- Sets the distance between the fixed plates of a high-voltage air capacitor and conducts between them.
- Sits on an M4 threaded rod, clamped between plates 0.61 mm thick by a nut at each end of the stack.
- Plate pitch: 3.55 mm. Eleven spacers follow one another on each of two rods, so length errors add up.
- A turning plate runs midway between the fixed ones, with 1.165 mm of air on each side.
- Its rim passes 6.77 mm from the rod's axis, at up to 1.5 kV peak.
- Dry room air, 15 to 40 C.
- 22 per product, 6,600 a year.

Length is what matters here: 3.55 − 0.61 = 2.94 mm. Turning from 6061 bar faces both ends square to the bore and holds that length. An error of 0.02 mm in every piece would shift the last plate by 0.22 mm, which the 1.165 mm gap can bear.

The outside is 9.525 mm, a stock bar size. It leaves 6.77 − 4.76 = 2.0 mm to the passing rim, so the spacer is not where an arc would start. The 4.2 mm bore slides over the rod's thread. The wall of 2.66 mm gives a broad ring of contact against each plate, for both clamping and current.

The part in OpenSCAD (millimetres):

```openscad
// Tune stator spacer.

$fn = 96;

sheet = 1.52;
vane_t = 0.61;
load_vanes = 20;  // stator vanes for 990 pF
tune_vanes = 12;  // stator vanes for 230 pF
stack = load_vanes * (vane_t + sheet);  // same length as in the product's other air capacitor, the load capacitor, whose spacers are 1.52 mm sheet
stator_spacer = [9.525, 4.2];  // outside, bore
eps = 0.01;

function spacer_length(vanes) = stack / vanes - vane_t;

module ring(outside, bore, length) {
    difference() {
        cylinder(d = outside, h = length);
        translate([0, 0, -eps])
            cylinder(d = bore, h = length + 2 * eps);
    }
}

ring(stator_spacer[0], stator_spacer[1], spacer_length(tune_vanes));
```
